Everything on a bench rig for a robotic finger is fastened to this part. Positions are x, y in mm from the finger's axis; the finger curls toward +x.

- Stand: M2.5 screws at (0, ±22); pegs at (−15, −15) and (15, 15).
- Motor mount: screws at x −5.5 and 22.5, y 41 and 71; pegs at (8.5, 32) and (8.5, 80). It reaches to y = 84.
- Lead clip: screw at (56, 54), peg at (63, 54).
- Controller: screws at x −5 and 46, y −35.5 and −56.5.
- Pegs are 2.8 mm thick and 2.5 mm long. Screws reach 5 mm below the top face.
- Bench bolts: M6 at x −17 and 58, y −57.5 and 67.5, on 16 mm ring feet.
- A screwdriver for a 4.2 mm head passes at (0, 0).
- Water drips at x 35 to 55, y −8 to 8, and must not stay.
- The motor's wires pull mount and stand together with 25 N.
- At most 90 g and 120 × 180 mm. 20 a year.

The part is flat and full of holes, so it is cut by laser from 5 mm acrylic. A mill then drills the peg holes and taps the threads. The 5 mm gives an M2.5 screw two diameters of thread.

The outline is 95 × 158 mm with 10 mm corners. It leaves 10 mm from the bench holes' centres to the sides and runs to y = 90, behind the motor mount. The area left after the cuts is about 12,650 mm², so the plate weighs 63 cm³ × 1.19 = 75 g. In aluminium it would be 171 g, and still 102 g at 3 mm, over the limit both ways.

Water falls through a 30 × 68 mm window from x = 28 to 58, wider than the drip zone on every side. Its corners have a 5 mm radius. Peg holes are 3 mm for 2.8 mm pegs, bench holes 6.6 mm, and the driver passes through a 6 mm hole.

The model, in OpenSCAD:

```openscad
// Plate.

$fn = 96;

DRIVER_HOLE_D = 6;  // through the plate and the stand's floor, to the finger's screw
STAND_SCREWS = [[0, -22], [0, 22]];
STAND_PEGS = [[-15, -15], [15, 15]];
SERVO_X = 8.5;
SERVO_Y = 46;
SERVO_L = 40;
SHAFT_OFFSET = 10;
MOUNT_SCREWS = [for (x = [-14, 14], y = [-15, 15]) [x, y]];
MOUNT_PEGS = [[0, -24], [0, 24]];
PLATE_W = 95;
PLATE_L = 158;
PLATE_T = 5;
PLATE_CORNER = 10;
PLATE_X = 20.5;
PLATE_Y = 11;
// under the curl; water that the finger sheds falls through it
DRIP_AT = [43, 12];
DRIP_WINDOW = [30, 68];
DRIP_CORNER = 5;
// four M6 bolts hold the rig on a laboratory breadboard with a 25 mm grid
BENCH_PATTERN = [75, 125];
BENCH_Y = 5;
BENCH_HOLE_D = 6.6;
PEG_HOLE_D = 3;
FIXING_D = 2.5;
CLIP_X = 63;
CLIP_Y = 54;
CLIP_SCREW_X = -7;
// the supply plugs in at the front, the servo on the right
BOX_Y = -46;
BOX_TURN = -90;
BOARD_HOLES = [for (x = [-10.5, 10.5], y = [-25.5, 25.5]) [x, y]];
CASE_Y = SERVO_L / 2 - SHAFT_OFFSET;
BOX_SCREWS = [for (p = BOARD_HOLES) [
    PLATE_X + p.x * cos(BOX_TURN) - p.y * sin(BOX_TURN),
    BOX_Y + p.x * sin(BOX_TURN) + p.y * cos(BOX_TURN)
]];
PLATE_TAPS = concat(
    STAND_SCREWS,
    [[CLIP_X + CLIP_SCREW_X, CLIP_Y]],
    [for (p = MOUNT_SCREWS) [SERVO_X, SERVO_Y + CASE_Y] + p],
    BOX_SCREWS
);
PLATE_PEG_HOLES = concat(
    STAND_PEGS,
    [[CLIP_X, CLIP_Y]],
    [for (p = MOUNT_PEGS) [SERVO_X, SERVO_Y + CASE_Y] + p]
);
BENCH_HOLES = [for (x = [-1, 1], y = [-1, 1])
    [PLATE_X + x * BENCH_PATTERN.x / 2, BENCH_Y + y * BENCH_PATTERN.y / 2]];

module rounded_rectangle(size, r) {
    offset(r = r)
        square([size.x - 2 * r, size.y - 2 * r], center = true);
}

module holes(points, d) {
    for (p = points)
        translate(p)
            circle(d = d);
}

module plate() {
    linear_extrude(height = PLATE_T)
        difference() {
            translate([PLATE_X, PLATE_Y])
                rounded_rectangle([PLATE_W, PLATE_L], PLATE_CORNER);
            translate(DRIP_AT)
                rounded_rectangle(DRIP_WINDOW, DRIP_CORNER);
            holes(PLATE_TAPS, FIXING_D);
            holes(PLATE_PEG_HOLES, PEG_HOLE_D);
            holes(BENCH_HOLES, BENCH_HOLE_D);
            circle(d = DRIVER_HOLE_D);
        }
}

plate();
```
